The expander's lid should stay where it's left over the middle of its 70 degree swing. For that, each end of the hinge needs a brake of about 3.65 N m. Your part is the brake's stationary lining.

All positions are from the hinge axis. The steel hinge bar turns with the lid. Its end face is 44 mm across with a 1 mm chamfer, and a collar of 20 mm continues through your part. Facing it, 5.4 mm away, is the fixed hinge block. Against the block lies a disc spring, 40 outside and 1.4 high as fitted, which pushes your part onto the bar with 1,000 N. Two 5 mm pins stand 5 mm out of the block, 9.5 to each side and 23 below the axis, to stop rotation. The deck is 30 below the axis.

Open wafers lie nearby, so the brake must run without grease. Two per machine make 120 a year.

Dry running against steel suggests phenolic laminate. It is routed from 4 mm sheet, which keeps its thickness, and 4 is what the gap leaves: 5.4 − 1.4. The spring force depends on that figure.

The round part matches the bar's 44 mm face. The 24 mm bore clears the turning collar by 2 mm all round. The faces rub at a mean radius of about 17 mm, so the brake needs a friction coefficient of 3.65 / (1,000 × 0.017) ≈ 0.21. That is to be tested.

A lug 32 mm wide reaches down to the pins, whose holes lie outside the rubbing face. The holes are 5.1 mm, so the plate can slide along the pins as it wears. The pins hold it as a couple, 19 mm apart: 3.65 / 0.019 ≈ 190 N each. About 3 mm of each pin bears, so the laminate takes 190 / (5 × 3) ≈ 13 MPa.

The lug ends 29 mm below the axis, 1 mm above the deck.

CAD program (CadQuery, mm):

```python
"""Friction plate."""

import math

import cadquery as cq

SIDES = (-1, 1)
CORNER = 6  # the radius between disc and lug
DOWEL_D = 5
BAR_D = 44
FRICTION_T = 4
FRICTION_BORE = 24
FRICTION_LUG = (32, 29)
FRICTION_PINS = [(s * 9.5, -23) for s in SIDES]
FRICTION_PIN_HOLE = DOWEL_D + 0.1

bar_r = BAR_D / 2
lug_x = FRICTION_LUG[0] / 2
lug_y = -FRICTION_LUG[1]
lug_r = 3

# centre of the fillet between the disc and the lug's right side
neck_x = lug_x + CORNER
neck_y = -math.sqrt((bar_r + CORNER) ** 2 - neck_x**2)

# where that fillet meets the disc
rim_x = neck_x * bar_r / (bar_r + CORNER)
rim_y = neck_y * bar_r / (bar_r + CORNER)

plate = (
    cq.Workplane("XY")
    .moveTo(-lug_x + lug_r, lug_y)
    .lineTo(lug_x - lug_r, lug_y)
    .tangentArcPoint((lug_x, lug_y + lug_r), relative=False)
    .lineTo(lug_x, neck_y)
    .tangentArcPoint((rim_x, rim_y), relative=False)
    .threePointArc((0, bar_r), (-rim_x, rim_y))
    .tangentArcPoint((-lug_x, neck_y), relative=False)
    .lineTo(-lug_x, lug_y + lug_r)
    .tangentArcPoint((-lug_x + lug_r, lug_y), relative=False)
    .close()
    .moveTo(0, 0)
    .circle(FRICTION_BORE / 2)
    .pushPoints(FRICTION_PINS)
    .circle(FRICTION_PIN_HOLE / 2)
    .extrude(FRICTION_T)
)

result = plate
```
